Seal between the frame of a servo motor and its rear cover; IP67 against coolant and oil, at up to about 95 °C. Sizes in mm from the shaft's axis, x right and y up, seen from behind.

- Frame face and cover: 59.3 across, with four flats 37.3 wide and the corners between cut back to a radius of 29.55. The cover is hollow, with a wall about 2 thick along this outline.
- The cover's four feet touch the frame and hold a gap of 1.0 elsewhere. One foot fills the area right of x 19.8, below y -13.3 and outside radius 28.8; the others follow every quarter turn. The cover's screws pass through the feet.
- Along the top, a lip of the cover closes the gap from y 28.85 outwards.
- A round bracket, 54.97 across, stands through the middle.
- It has to stay in place by itself while the cover is put on.
- 100,000 a year.

Oil and coolant at 95 °C point to NBR. The outline is too narrow and needs too much relief for a flat cut sheet, so it is pressed in a mould that parts halfway up.

The feet fix the gap at 1.0 mm, so the rubber alone decides the squeeze. A bead 1.25 mm high over both faces is compressed by a fifth. It follows the outer edge and passes inside the screws, which therefore need no seals of their own.

Beside the feet there is little room. The gasket keeps 0.25 mm away from them, which leaves it as little as 1.0 mm beside the bracket, and the bead is 0.9 mm wide to fit.

Elsewhere the edge lies about 1.05 mm inside the frame's outline, and along the top 0.25 mm short of the cover's lip. A web 0.7 mm thick fills the wider places and stays loose in the gap, so it takes no clamping force. The 55 mm hole fits round the bracket with 0.03 mm of play, so it centres the gasket but doesn't keep it from turning. Half a degree uses up the 0.25 mm beside the feet; a foot then lands on the rubber, and the seal can leak. Two pegs under the web therefore hold the gasket in place while the cover is put on. They are 1.5 mm in diameter and 1.5 mm long, at x 26, y 14.5 and at x -26, y -14.5, and are pressed into blind holes in the frame's face. The frame's designer is asked for these two holes, 1.4 mm in diameter and 2.5 mm deep. A chamfer on each peg's tip lets it enter the tighter hole. The holes lie inside the bead and so need no seal.

The model, in FreeCAD:

```python
"""Cover gasket."""

import math

import FreeCAD as App
import Part
from FreeCAD import Vector

SIDE = 60
FLAT_W, WAIST_R, WAIST_BLEND, EDGE_R = 38, 29.9, 4, 1
BORE_D = 55
FOOT_EDGE = -13.3
GAP = 1
GASKET_INSET, GASKET_WEB, BEAD_W, BEAD_H = 1.4, 0.7, 0.9, 1.25 * GAP
GASKET_PEGS, GASKET_PEG_D, GASKET_PEG_L = [(26, 14.5), (-26, -14.5)], 1.5, 1.5  # pressed into 1.4 holes in the frame
FOOT_GAP = 0.25


def arc(center, start, end):
    """The shorter arc from start to end."""
    radius = (start - center).Length
    middle = (start + end) * 0.5 - center
    middle.normalize()
    return Part.Arc(start, center + middle * radius, end).toShape()


def line(start, end):
    return Part.LineSegment(start, end).toShape()


def gasket_section(inset=0):
    """Four flats, with the corners cut back for the mounting bolts and the cover's feet."""
    origin = Vector(0, 0, 0)
    side = SIDE / 2 - GASKET_INSET - inset
    flat = FLAT_W / 2 - GASKET_INSET - inset
    waist = WAIST_R - GASKET_INSET - inset
    blend = WAIST_BLEND + GASKET_INSET + inset
    edge = EDGE_R - inset

    # Blends between the waist and the flat's two sides
    reach = waist + blend
    blend_y = flat + blend
    blend_x = math.sqrt(reach**2 - blend_y**2)
    low, high = Vector(blend_x, -blend_y, 0), Vector(blend_x, blend_y, 0)
    waist_start = low * (waist / reach)
    waist_end = high * (waist / reach)

    # The four feet on which the cover meets the frame
    foot_r = SIDE / 2 - GASKET_INSET + 0.2 - FOOT_GAP
    foot_y = FOOT_EDGE + FOOT_GAP
    foot_tip = Vector(math.sqrt(foot_r**2 - foot_y**2), foot_y, 0)
    inner_r = foot_r - inset
    angle = math.atan2(-blend_y, blend_x) + math.acos(
        (reach**2 + inner_r**2 - blend**2) / (2 * reach * inner_r)
    )
    foot_start = Vector(inner_r * math.cos(angle), inner_r * math.sin(angle), 0)
    foot_end = foot_tip * (inner_r / foot_r)
    step_start = foot_tip + Vector(0, inset, 0)
    step_end = Vector(side, foot_y + inset, 0)

    edges = [arc(low, waist_start, foot_start), arc(origin, foot_start, foot_end)]
    if inset > 0:
        edges.append(arc(foot_tip, foot_end, step_start))
    corner = Vector(side - edge, flat - edge, 0)
    corner_start = Vector(side, flat - edge, 0)
    corner_end = Vector(side - edge, flat, 0)
    blend_start = Vector(blend_x, flat, 0)
    next_start = Vector(-waist_start.y, waist_start.x, 0)
    edges += [
        line(step_start, step_end),
        line(step_end, corner_start),
        arc(corner, corner_start, corner_end),
        line(corner_end, blend_start),
        arc(high, blend_start, waist_end),
        arc(origin, waist_end, next_start),
    ]
    turned = [e.rotated(origin, Vector(0, 0, 1), 90 * i) for i in range(4) for e in edges]
    return Part.Face(Part.Wire(turned))


# A bead on both faces follows the cover's wall, inside the screws, and is squeezed by a fifth
gasket = gasket_section().translated(Vector(0, 0, -BEAD_H / 2)).extrude(Vector(0, 0, BEAD_H))
inside = gasket_section(BEAD_W)
above = inside.translated(Vector(0, 0, GASKET_WEB / 2)).extrude(Vector(0, 0, BEAD_H))
below = inside.translated(Vector(0, 0, -GASKET_WEB / 2)).extrude(Vector(0, 0, -BEAD_H))
gasket = gasket.cut(above).cut(below)
gasket = gasket.cut(Part.makeCylinder(BORE_D / 2, 4 * BEAD_H, Vector(0, 0, -2 * BEAD_H)))

# Two pegs under the web keep the gasket from turning under the cover's feet
peg_bottom = -GASKET_WEB / 2 - GASKET_PEG_L
pegs = [
    Part.makeCylinder(GASKET_PEG_D / 2, GASKET_PEG_L, Vector(x, y, peg_bottom))
    for x, y in GASKET_PEGS
]
gasket = gasket.multiFuse(pegs).removeSplitter()
gasket = gasket.makeChamfer(0.2, [e for e in gasket.Edges if e.CenterOfMass.z < peg_bottom + 0.01])

result = gasket
Part.show(result)
```
